This plate lies on the back of the left hand and carries a sensing glove's linkages. Coordinates in mm: x to the fingers, y to the thumb, z off the skin.

- Four finger blocks, 21 long, 20 wide, 10 high. Pivots at z 0, x/y 88/41, 93/13.5, 89/−13.5, 78/−41, fanned 7°, 2°, −3°, −7°. Two 2.2 × 13 tapping screws each, 13 apart, 14 behind the pivot, seated at z 3.
- A like block for the thumb: pivot 17/50.7/−22, axis rising 30° from y.
- Circuit board, underside z −5.2, screws at 25.5/12.5 and 47/−20.5.
- Wrist bracket on a face at x 14.5: M3 screws at y −3 and 16, z −2; 3 Nm at the wrist's stops.
- Lid at z 5.2, screws at 27/30, 45/−37, 56/39.
- Tapes 16 and 12 wide, 1 thick, cross underneath at x 65 and 15, above a foam pad.
- Cable grommet, 7 mm hole, at 1.4/−24.7/−2.7.
- Sensor leads from each block to the board. One more, from the thumb, enters from the wrist's side at y 34, z −0.5.
- Sweat; 20 a year.

Blocks at five angles, a leaning thumb mount and tape passages underneath would need a mould with several slides. At 20 a year PA12 is printed from powder instead, which forms them all at once.

The body is a tray 16.2 mm high, with 2 mm walls and a 3 mm floor. Where loads enter, it is thicker:

- Finger blocks rest on shelves 6 mm thick, so their screws bite 5 mm and end inside. A pad rail runs under the ring finger's pilot at 74.7/−19.3 and would plug it below z −9.2, 0.8 mm above its screw's tip. The blocks' 1.75 mm holes are therefore cut after the rails, down to z −11, 1 mm past the tips.
- The rear wall is backed up to 6.5 mm for 5 mm heat-set inserts. With 7 mm from screws to the wall's edge, 3 Nm pulls 3,000 / 7 / 2 = 214 N on each; a printed sample should prove that.
- A wing, 19.5 mm thick overall, carries the thumb's block on a 6 mm seat.

Two rails, 8 mm wide and 2.8 mm proud, hold the pad off the floor. Passages 1.2 mm high run through them, 17 and 13 mm wide, so the tapes can be threaded in and renewed with the pad in place.

CAD program (CadQuery, mm):

```python
"""Left hand plate: drawn as the right one, with y to the thumb, and mirrored at the end. In the result the thumb lies toward -y."""

import math
import cadquery as cq

PILOT = 1.75
THIN_BOARD = 1.0
SH_AXIS = 1.5
GROMMET_D, GROMMET_LIP, GROMMET_WALL, GROMMET_FLANGE = 7, 8, 4, 9  # a JST SH 5 housing, 6.6 across its corners, passes the hole
GLOVE_AT = (41, -4, -5.2)
GLOVE_HOLES = [(-15.5, 16.5), (6, -16.5)]
GLOVE_BUS, GLOVE_BUS_ANGLE, GLOVE_PORT = (-14.5, -14), 195, 26  # the bus socket faces its cable's port, so far away
STRAP_T = 1
BRACKET_SCREWS = [(-3, -2), (16, -2)]
HAND_REAR, HAND_BOTTOM, HAND_TOP, HAND_WALL, HAND_FLOOR = 14.5, -11, 5.2, 2, 3
HAND_FRONT, HAND_CORNER = [(65, 52), (73, 10), (56, -50)], 6  # an arc along the knuckles
WING_X = (8.5, 28)  # the hand plate's wing, which carries the thumb's swing
HAND_WAIST, HAND_WING = [(HAND_REAR, 26, 6)], [(WING_X[0], 52, 9), (WING_X[0], 30, 6), (HAND_REAR, 24, 3)]  # x, y and radius of the corners at the thumb: of the tray, of its wing
LOBE_ROOT, LOBE_SIDES = (HAND_REAR, -10.5, 1), (10.5, -7)  # where the lobe for the cable's port begins; its corners, from the port
LID_SCREWS = [(27, 30), (45, -37), (56, 39)]
KNUCKLES = {"index": (88, 41, 7), "middle": (93, 13.5, 2), "ring": (89, -13.5, -3), "little": (78, -41, -7)}  # x, y, fan
THUMB_ROOT, THUMB_RISE = (17, 23, -38), 30  # the swing axis passes through the root joint of the wearer's thumb, and rises sideways out of the hand
SWING_OUT = 32
FINGER_W = 24
KNUCKLE_R = 9
BASE_L = 21
BASE_W = 20
BASE_H = 10
BASE_SCREWS = [(-14, -6.5), (-14, 6.5)]
PALM_X = 65
PALM_W = 16
CUFF_X = 15
CUFF_W = 12
CUFF_Y = 32
PAD_RAILS = (-19, 19)
RAIL_X = (6, 78)
RAIL_W = 8
RAIL_H = 2.8


def slab(x0, x1, y0, y1, start, end, plane="XY"):
    """A block on a plane, from one height over it to another."""
    return (
        cq.Workplane(plane)
        .workplane(offset=start)
        .center((x0 + x1) / 2, (y0 + y1) / 2)
        .rect(x1 - x0, y1 - y0)
        .extrude(end - start)
    )


def rods(d, start, end, at=((0, 0),), plane="XY"):
    return cq.Workplane(plane).workplane(offset=start).pushPoints(list(at)).circle(d / 2).extrude(end - start)


def polar(radius, angle, centre=(0, 0)):
    return (centre[0] + radius * math.cos(math.radians(angle)), centre[1] + radius * math.sin(math.radians(angle)))


def hand_plan(thumb_side):
    """A fan with a lobe behind the little finger."""
    lobe = [(*polar(side, GLOVE_BUS_ANGLE - 90, port_at), HAND_CORNER) for side in LOBE_SIDES]
    corners = [(*HAND_FRONT[0], HAND_CORNER), *thumb_side, LOBE_ROOT, *lobe, (*HAND_FRONT[-1], HAND_CORNER)]
    wire = (
        cq.Workplane()
        .moveTo(*HAND_FRONT[-1])
        .threePointArc(HAND_FRONT[1], HAND_FRONT[0])
        .polyline([(x, y) for x, y, _ in corners[1:-1]], includeCurrent=True)
        .close()
        .val()
    )
    face = cq.Face.makeFromWires(wire)
    for x, y, radius in corners:
        corner = cq.selectors.NearestToPointSelector((x, y, 0)).filter(face.Vertices())
        face = face.fillet2D(radius, corner)
    return cq.Workplane().add(face.outerWire()).toPending()


def on_base(tool, x, y, fan):
    """Moves a tool to a finger's base on the hand plate."""
    return tool.rotate((0, 0, 0), (0, 0, 1), fan).translate((x, y, 0))


def by_swing(out, up):
    """y and z of a place along the swing axis from its knuckle, and square to it."""
    return polar(up, THUMB_RISE + 90, polar(SWING_OUT + out, THUMB_RISE, THUMB_ROOT[1:]))


def wing_section():
    inner, outer, low, root = -BASE_W / 2, FINGER_W / 2 - 0.6, KNUCKLE_R + 0.6, HAND_WAIST[0][1] - 4
    level = lambda out, z: by_swing(out, (z - by_swing(out, 0)[1]) / math.cos(math.radians(THUMB_RISE)))
    return [(root, HAND_TOP), level(outer, HAND_TOP), by_swing(outer, low), by_swing(inner, low), level(inner, HAND_BOTTOM), (root, HAND_BOTTOM)]


def on_glove_board(x, y):
    return GLOVE_AT[0] + x, GLOVE_AT[1] + y


THUMB_LEADS = (34, -0.5)  # y and z where the thumb's two leads meet in the wing

floor, shelf = HAND_BOTTOM + HAND_FLOOR, -BASE_H / 2
posts = [on_glove_board(*at) for at in GLOVE_HOLES]

port_at = polar(GLOVE_PORT, GLOVE_BUS_ANGLE, on_glove_board(*GLOVE_BUS))
glove_port = cq.Plane(
    origin=(*port_at, GLOVE_AT[2] + THIN_BOARD + SH_AXIS),
    xDir=(0, 0, 1),
    normal=(*polar(1, GLOVE_BUS_ANGLE), 0),
)

# The swing's base hangs from the wing, with its screws' heads toward the wrist.
c, s = polar(1, THUMB_RISE)
swing_at = (THUMB_ROOT[0], *by_swing(0, 0))
swing_plane = cq.Plane(origin=swing_at, xDir=(0, s, -c), normal=(0, c, s))
swing_screws = cq.Plane(origin=swing_at, xDir=(0, s, -c), normal=(-1, 0, 0))

wing = (
    cq.Workplane("YZ")
    .workplane(offset=WING_X[0])
    .polyline(wing_section())
    .close()
    .extrude(WING_X[1] - WING_X[0])
    .edges("|X")
    .fillet(1.5)
    .intersect(
        hand_plan(HAND_WING)
        .extrude(HAND_TOP + 30)
        .translate((0, 0, -30))
        .union(slab(*WING_X, 35, 60, -30, HAND_TOP))
    )
)

part = (
    hand_plan(HAND_WAIST)
    .extrude(HAND_TOP - HAND_BOTTOM)
    .translate((0, 0, HAND_BOTTOM))
    .faces("<Z")
    .edges()
    .fillet(1.5)
    .union(wing)
    .union(hand_plan(HAND_WING).extrude(HAND_TOP - shelf - 2).translate((0, 0, shelf + 2)))
    .cut(hand_plan(HAND_WAIST).offset2D(-HAND_WALL).extrude(HAND_TOP - floor).translate((0, 0, floor)))
    .union(slab(HAND_REAR + 1, HAND_REAR + 6.5, BRACKET_SCREWS[0][0] - 5, BRACKET_SCREWS[1][0] + 5, floor, HAND_TOP))
    .union(rods(6, floor, HAND_TOP, LID_SCREWS))
    .union(rods(5, floor, GLOVE_AT[2], posts))
    .union(rods(GROMMET_FLANGE + 2, -8, 0, plane=glove_port))
)

# the fingers' bases
seat = slab(-BASE_L - 1, -KNUCKLE_R - 0.6, -FINGER_W / 2, FINGER_W / 2, HAND_BOTTOM, shelf + 1.5).edges("|Z").fillet(1.5)
for place in KNUCKLES.values():
    part = part.union(on_base(seat, *place))
pockets = [
    slab(-BASE_L - 0.1, 0, -BASE_W / 2 - 0.15, BASE_W / 2 + 0.15, shelf, HAND_TOP),
    slab(-BASE_L - 2, 0, -BASE_W / 2 - 0.6, BASE_W / 2 + 0.6, shelf + 1.5, HAND_TOP),
    slab(-BASE_L - 6, 0, -3.5, 3.5, shelf + 1.5, HAND_TOP),
]
for place in KNUCKLES.values():
    for pocket in pockets:
        part = part.cut(on_base(pocket, *place))

# the thumb's swing
part = (
    part.cut(slab(-BASE_L - 0.1, 0, shelf, BASE_H, -BASE_W / 2 - 0.15, BASE_W / 2 + 0.15, swing_plane))
    .cut(slab(-BASE_L - 6, -BASE_L, -3.5, 3.5, -3.5, 3.5, swing_plane))
    .cut(rods(PILOT, THUMB_ROOT[0] - WING_X[1], shelf, BASE_SCREWS, swing_screws))
)

for y in PAD_RAILS:  # they carry the pad and bridge the two straps
    rail = slab(*RAIL_X, y - RAIL_W / 2, y + RAIL_W / 2, HAND_BOTTOM - RAIL_H, floor - 1.2)
    part = part.union(rail.edges("|Z").fillet(3))
for place in KNUCKLES.values():  # after the rails, which would plug the ring finger's outer pilot
    part = part.cut(on_base(rods(PILOT, HAND_BOTTOM, shelf, BASE_SCREWS), *place))
for x, width in ((PALM_X, PALM_W), (CUFF_X, CUFF_W)):
    part = part.cut(
        slab(x - (width + 1) / 2, x + (width + 1) / 2, -CUFF_Y, CUFF_Y, HAND_BOTTOM - STRAP_T - 0.2, HAND_BOTTOM)
    )

part = (
    part.cut(rods(PILOT, -3, HAND_TOP, LID_SCREWS))
    .cut(rods(PILOT, HAND_BOTTOM, GLOVE_AT[2], posts))
    .cut(rods(4, HAND_REAR, HAND_REAR + 7, BRACKET_SCREWS, "YZ"))  # for heat-set inserts M3
    .cut(rods(GROMMET_D, -GROMMET_WALL, 0, plane=glove_port))
    .cut(rods(GROMMET_LIP + 0.5, -9, -GROMMET_WALL, plane=glove_port))
    .cut(rods(5, WING_X[0], THUMB_ROOT[0], [THUMB_LEADS], "YZ"))
    .cut(rods(6.5, THUMB_LEADS[0] - 9, THUMB_LEADS[0] + 4, [(THUMB_LEADS[1], THUMB_ROOT[0])], "ZX"))
)

result = part.mirror("XZ")
```
